Lower half of the holder for a toy truck's slide-in cell. Datum: the cover screw's axis at connector height; x rearward.

1. Cell: 31.6 mm wide, from x = 3.9, underside z = -0.9. It slides out rearward; notches in its sides at x = 7.6 should click, with at most 12 N to pull.
2. Two round connectors, 11.4 mm, at y = ±10.6, rear ends at x = 3.5. They draw out forward at 3 to 4 N and have a keyway 3 mm wide at the rear end and a notch 0.45 deep at x = -1.1, both underneath.
3. Two posts, y = 7.4 to 9.8 each side, have a 3.5 mm eye at x = 18.0, z = -12.2 and a sprung 2.5 mm claw at x = 11.5, z = -10.6. The holder tips back 100 degrees about the eyes.
4. The cover meets it at z = 4.3, held by a 2.2 mm screw and by collars on split 3.2 mm pegs, at x = 0 and 17.2 on each side.
5. Brine may drip. 100,000 a year.

Everything here opens up or down except the pivots, so I make it an open ABS tub with 1.2 mm walls. Brine does not harm it.

Walls across the front form 11.5 mm cradles for the connectors. Under each, a tongue cut from the floor carries a 0.4 mm tooth for the notch, and a key stops the connector from turning.

The cell runs between side rails that flare at the rear to lead it in. A finger in each rail has a rib that reaches 0.3 mm into the cell's notch. The rib runs down the finger's whole height and makes it 1.5 mm thick there, with its edge 0.89 mm from the neutral axis. At about 7 mm tall the finger so bends with 3 × 0.3 × 0.89 / 7² = 1.6 % strain, still short of ABS's yield at 2 to 3 %, and only while the cell passes.

A hollow keel hangs between the posts and carries 3.4 mm pins for the eyes and 2.4 mm pins for the claws. The front pins have a small nose that clicks under the claw. Windows in the floor let the core form the pins' tops, and two slides form the slots in the rear pins' ends. The side pegs are half round, and their other halves are on the cover.

CAD program (CadQuery, mm):

```python
"""Holder base."""

import math
import cadquery as cq

WALL = 1.2
DRAFT = 1.0
PLAY = 0.2  # running fits
SLIP = 0.1  # pivots and slides that a hand sets
SEAM_SLOT = 0.6
KEYWAY = 0.4
LEAD_IN = 0.3
TYRE_R = 22.8
REAR_AXLE_X = 46.0
CARRIER_ARM, CARRIER_LEAN = 11.4, 30  # axle to wheel, and its lean outward from plumb
AXLE_Z = TYRE_R + CARRIER_ARM * math.cos(math.radians(CARRIER_LEAN))
STRUT_Y = (7.4, 9.8)
EYE, EYE_PIN_D, CLAW, CLAW_PIN_D = (6.3, 19.4), 3.4, (-0.2, 21.0), 2.4
CLAW_NOSE = 0.3
EYE_SLOT_LEAN = -30
HOLDER_AT = (34.3, 0, 64.3)
HOLDER_FLOOR = -6.9
HOLDER_SPLIT = 4.3
HOLDER_ROWS = [(-5.2, 21.8), (17.2, 21.4), (29.7, 19.2)]  # x, half width
SIDE_BOSSES, SIDE_BOSS_Y, SIDE_PEG_D, SIDE_COLLAR_L = (0.0, 17.2), 22.8, 3.2, 2.2
KEEL_WINDOW, KEEL_WINDOW_Y = (6.2, 23.5), 12.2
SCREW_D = 2.2
SCREW_SEAT = -2.1
CELL_X = (3.9, 37.9)
CELL_HALF = 15.8
TRAY_FOOT = -0.9
TRAY_DECK = 1.5
CELL_LEAD_IN, RAIL_END = 1.5, 21.0
CELL_CATCH_X, CELL_CATCH_W, CELL_CATCH_LIFT, CELL_CATCH_FLANK, RAIL_TOP = 7.6, 2.2, 0.3, 30, 2.6  # a finger in each side rail clicks into the cell
PLUG_X = -17.5
PLUG_Y = 10.6
PLUG_D = 11.4
PLUG_L = 21.0
KEY_W, KEY_L = 3.0, 2.7
PLUG_CATCH_X, PLUG_CATCH_ROOT, PLUG_CATCH_W, PLUG_CATCH_SLIT = -1.1, 3.8, 2.8, 0.9  # a tooth on a tongue of the holder's floor clicks into each connector
PLUG_TOOTH, PLUG_TOOTH_W, PLUG_TOOTH_FLANKS = 0.4, 1.6, (30, 35)  # going in, and holding


def sin(degrees):
    return math.sin(math.radians(degrees))


def cos(degrees):
    return math.cos(math.radians(degrees))


def tan(degrees):
    return math.tan(math.radians(degrees))


def oblong(u0, u1, v0, v1):
    return [(u0, v0), (u1, v0), (u1, v1), (u0, v1)]


def pad(axis, points, start, end):
    """Extrudes an outline along an axis from start to end. Its coordinates are (y, z), (x, z) or (x, y)."""
    plane, way = {"x": ("YZ", 1), "y": ("XZ", -1), "z": ("XY", 1)}[axis]
    return cq.Workplane(plane).workplane(offset=way * start).polyline(points).close().extrude(way * (end - start))


def grown(points, by):
    """A polygon with its sides moved outward and its corners kept sharp."""
    if sum(a[0] * b[1] - a[1] * b[0] for a, b in zip(points, points[1:] + points[:1])) < 0:
        by = -by
    normals = []
    for a, b in zip(points, points[1:] + points[:1]):
        length = math.hypot(b[0] - a[0], b[1] - a[1])
        normals.append(((b[1] - a[1]) / length, (a[0] - b[0]) / length))
    moved = []
    for (u, v), m, n in zip(points, normals[-1:] + normals[:-1], normals):
        reach = by / (1 + m[0] * n[0] + m[1] * n[1])
        moved.append((u + reach * (m[0] + n[0]), v + reach * (m[1] + n[1])))
    return moved


def drafted(points, start, end, taper):
    """Extrudes a polygon along z from start to end, narrowing by the taper."""
    far = grown(points, -abs(end - start) * tan(taper))
    wires = [cq.Wire.makePolygon([cq.Vector(x, y, z) for x, y in row], close=True) for row, z in ((points, start), (far, end))]
    return cq.Workplane(obj=cq.Solid.makeLoft(wires, True))


def turn(axis, centre, profile):
    """Revolves (radius, place along the axis) points about a line through centre; the profile closes on that line."""
    points = [(0, profile[0][1]), *profile, (0, profile[-1][1])]
    if axis == "y":
        plane = cq.Workplane("XY", origin=(centre[0], 0, centre[1]))
    else:
        plane = cq.Workplane("XZ", origin=(centre[0], centre[1], 0))
    return plane.polyline(points).close().revolve(360, (0, 0), (0, 1))


def peg(centre, d, start, end):
    """A round peg along y with a lead-in at its end."""
    lead = math.copysign(0.3, end - start)
    return turn("y", centre, [(d / 2, start), (d / 2, end - lead), (d / 2 - 0.3, end)])


def leaning(centre, y, angle):
    """A workplane square to y, turned about its centre (x, z)."""
    return cq.Workplane(cq.Plane(origin=(centre[0], y, centre[1]), xDir=(cos(angle), 0, sin(angle)), normal=(0, -1, 0)))


def claw_pin(start, end):
    """The holder's front pin, with its nose, which points away from the eye."""
    r, nose = CLAW_PIN_D / 2, (CLAW_PIN_D + SLIP) / 2 + CLAW_NOSE
    angle = math.degrees(math.atan2(CLAW[1] - EYE[1], CLAW[0] - EYE[0]))
    return (
        leaning(claw, start, angle)
        .moveTo(r * cos(45), r * sin(45))
        .threePointArc((-r, 0), (r * cos(45), -r * sin(45)))
        .lineTo(nose, nose - r / cos(45))
        .lineTo(nose, r / cos(45) - nose)
        .close()
        .extrude(start - end)
    )


def on_holder(point):
    """A point (x, z) measured from the truck's rear axle, in the holder's coordinates."""
    return point[0] + REAR_AXLE_X - HOLDER_AT[0], point[1] + AXLE_Z - HOLDER_AT[2]


def side_boss(x, side):
    """The lower half of a side boss; the collars hold the half pegs of base and cover together."""
    end = side * (SIDE_BOSS_Y + SIDE_COLLAR_L + 0.5)
    boss = turn("y", (x, HOLDER_SPLIT), [(2.9, side * 20.4), (3.0, side * SIDE_BOSS_Y)])
    boss = boss.union(peg((x, HOLDER_SPLIT), SIDE_PEG_D, side * SIDE_BOSS_Y, end))
    slot = oblong(x - 2, x + 2, HOLDER_SPLIT - SEAM_SLOT / 2, HOLDER_SPLIT + SEAM_SLOT / 2)
    boss = boss.cut(pad("y", slot, side * (SIDE_BOSS_Y + SIDE_COLLAR_L - 0.2), side * 27))
    keyways = (
        cq.Workplane("XZ", origin=(x, side * SIDE_BOSS_Y, HOLDER_SPLIT))
        .rarray(SIDE_PEG_D, 1, 2, 1)
        .rect(2 * KEYWAY, SEAM_SLOT)
        .extrude(-side * (27 - SIDE_BOSS_Y))
    )
    boss = boss.cut(keyways)
    return boss.cut(pad("z", oblong(x - 4, x + 4, side * 20, side * 27), HOLDER_SPLIT, HOLDER_SPLIT + 4))


def holder_tub(inset, top):
    sections = []
    for x, half in HOLDER_ROWS:
        points = [(half - 7.2 - inset / 4, HOLDER_FLOOR + inset), (half - 0.9 - inset, HOLDER_FLOOR + 2.2 + inset * 0.7), (half - inset, top)]
        points += [(-y, z) for y, z in points[::-1]]
        sections.append(cq.Wire.makePolygon([cq.Vector(x, y, z) for y, z in points], close=True))
    return cq.Workplane(obj=cq.Solid.makeLoft(sections, True))


def catch_tongue(side, grow):
    """The tongue of a connector's catch, widest at its root."""
    front, tip = PLUG_CATCH_X - 1 - grow, PLUG_Y + 1.1 + grow
    corners = [(front, PLUG_CATCH_ROOT), (front + PLUG_CATCH_W + 2 * grow, PLUG_CATCH_ROOT), (PLUG_CATCH_X + 1 + grow, PLUG_Y - 2), (PLUG_CATCH_X + 1 + grow, tip), (front, tip)]
    return pad("z", [(x, side * y) for x, y in corners], HOLDER_FLOOR, HOLDER_FLOOR + WALL)


def plug_tooth():
    """The tooth that holds a connector, seen from the side."""
    foot, high, (easy, steep) = HOLDER_FLOOR + WALL, PLUG_TOOTH, PLUG_TOOTH_FLANKS
    front, rear = PLUG_CATCH_X - 0.9, PLUG_CATCH_X + 0.8
    return [(front, foot - 0.1), (front, foot), (front + high / tan(easy), foot + high), (rear - high / tan(steep), foot + high), (rear, foot), (rear, foot - 0.1)]


def cell_catch(side):
    """The rib of a side rail's finger, seen from above."""
    height = CELL_CATCH_LIFT + 0.26
    land, root = 0.1, 0.1 + height / tan(CELL_CATCH_FLANK)
    low = CELL_HALF - CELL_CATCH_LIFT
    return [(CELL_CATCH_X + u, side * (low + v)) for u, v in ((land, 0), (root, height), (-root, height), (-land, 0))]


front, rear, floor = HOLDER_ROWS[0][0], HOLDER_ROWS[-1][0], HOLDER_FLOOR + WALL
eye, claw, keel_half, cradle = on_holder(EYE), on_holder(CLAW), STRUT_Y[0] - 0.1, (PLUG_D + SLIP) / 2
keel = [(6.0, HOLDER_FLOOR + 0.2), (claw[0] - 2.2, claw[1] - 1.6), (eye[0] + 2.0, eye[1] - 3.4), (24.0, HOLDER_FLOOR + 0.2)]

# front wall, cradle and the cell's rails
walls = drafted(oblong(front + 0.7, front + 2.2, -23, 23), floor - 0.5, HOLDER_SPLIT, DRAFT)
walls = walls.union(drafted(oblong(1.9, 3.3, -23, 23), floor - 0.5, TRAY_DECK, DRAFT))
walls = walls.cut(pad("z", oblong(1, 4, -PLUG_Y, PLUG_Y), TRAY_DECK, SCREW_SEAT + WALL))
for side in (1, -1):
    # both rails end in a ramp that leads the cell in
    foot_rail = [(side * y, z) for y, z in ((13.0, floor - 0.5), (13.1, TRAY_FOOT - 0.1), (14.2, TRAY_FOOT - 0.1), (14.3, floor - 0.5))]
    walls = walls.union(pad("x", foot_rail, CELL_X[0], RAIL_END + 3))
    ramp = [(RAIL_END, TRAY_FOOT), (RAIL_END + 3.1, TRAY_FOOT), (RAIL_END + 3.1, TRAY_FOOT - 0.2 - CELL_LEAD_IN)]
    walls = walls.cut(pad("y", ramp, side * 12.5, side * 14.5))
    inner, outer = CELL_HALF + 0.25, CELL_HALF + 1.2
    rail = [(CELL_X[0], inner), (RAIL_END - 3, inner), (RAIL_END, inner + CELL_LEAD_IN), (RAIL_END, outer + CELL_LEAD_IN + 0.2), (RAIL_END - 3.4, outer), (CELL_X[0], outer)]
    walls = walls.union(drafted([(x, side * y) for x, y in rail], RAIL_TOP, floor - 0.5, -DRAFT * 0.6))
    walls = walls.union(drafted(cell_catch(side), RAIL_TOP, floor - 0.5, -DRAFT * 0.6))
    for way in (1, -1):
        slit = oblong(CELL_CATCH_X + way * CELL_CATCH_W / 2, CELL_CATCH_X + way * (CELL_CATCH_W / 2 + 1.2), side * (CELL_HALF - 1), side * (outer + 1))
        walls = walls.cut(drafted(slit, RAIL_TOP, floor - 0.6, DRAFT * 0.6))
    mouth = [(side * PLUG_Y + u, v) for u, v in ((-cradle - 0.1, 6), (-cradle, 0), (cradle, 0), (cradle + 0.1, 6))]
    walls = walls.cut(pad("x", mouth, front, 3.5))
    walls = walls.cut(cq.Workplane("YZ", origin=(front, side * PLUG_Y, 0)).circle(cradle).extrude(3.5 - front))
walls = walls.intersect(holder_tub(WALL / 2, HOLDER_SPLIT))

keel_body = (
    pad("y", keel, -keel_half, keel_half)
    .edges(cq.selectors.NearestToPointSelector((keel[1][0], 0, keel[1][1])))
    .fillet(1.5)
    .edges(cq.selectors.NearestToPointSelector((keel[2][0], 0, keel[2][1])))
    .fillet(2)
    .intersect(drafted(oblong(0, 30, -keel_half, keel_half), HOLDER_FLOOR + 0.2, -20, DRAFT))
)
keel_room = pad(
    "y",
    [(7.0, floor + 0.1), (claw[0] - 1.3, claw[1] - 0.6), (eye[0] + 1.2, eye[1] - 1.9), (23.2, floor + 0.1)],
    -keel_half,
    keel_half,
).intersect(drafted(oblong(0, 30, WALL - keel_half, keel_half - WALL), floor + 0.1, -20, DRAFT))

base = holder_tub(0, HOLDER_SPLIT).union(keel_body).cut(holder_tub(WALL, HOLDER_SPLIT)).cut(keel_room)
base = base.cut(pad("y", [(23.3, HOLDER_SPLIT + 1), (rear, HOLDER_FLOOR + 3.2), (rear + 1, HOLDER_FLOOR + 3.2), (rear + 1, HOLDER_SPLIT + 1)], -25, 25))
base = base.union(walls)
for x in SIDE_BOSSES:
    for side in (1, -1):
        base = base.union(side_boss(x, side))
for side in (1, -1):
    base = base.cut(pad("z", oblong(*KEEL_WINDOW, side * keel_half, side * KEEL_WINDOW_Y), HOLDER_FLOOR - 0.1, floor + 0.1))
    base = base.union(claw_pin(side * (keel_half - 0.8), side * (STRUT_Y[1] - LEAD_IN)))
    base = base.union(peg(claw, CLAW_PIN_D - PLAY, side * (STRUT_Y[1] - 0.8), side * (STRUT_Y[1] + 0.1)))
    base = base.union(peg(eye, EYE_PIN_D, side * (keel_half - 0.8), side * (STRUT_Y[1] + 0.8)))
    # the slot in the end of each rear pin
    slot_y = STRUT_Y[1] + 0.3
    base = base.cut(leaning(eye, side * slot_y, EYE_SLOT_LEAN).rect(4, 0.7).extrude(-side * (12 - slot_y)))
    key = oblong(PLUG_X + PLUG_L - KEY_L, PLUG_X + PLUG_L - 0.2, side * PLUG_Y - KEY_W / 2 + 0.1, side * PLUG_Y + KEY_W / 2 - 0.1)
    base = base.union(pad("z", key, floor - 0.1, floor + 1.0))
    base = base.cut(catch_tongue(side, PLUG_CATCH_SLIT).cut(catch_tongue(side, 0)))
    base = base.union(pad("y", plug_tooth(), side * PLUG_Y - PLUG_TOOTH_W / 2, side * PLUG_Y + PLUG_TOOTH_W / 2))
base = base.union(turn("z", (0, 0), [(3.6, floor - 0.1), (3.5, SCREW_SEAT + WALL)]))
base = base.cut(turn("z", (0, 0), [(2.45, HOLDER_FLOOR), (2.35, SCREW_SEAT), (SCREW_D / 2 + 0.1, SCREW_SEAT), (SCREW_D / 2 + 0.1, 0)]))

result = base
```
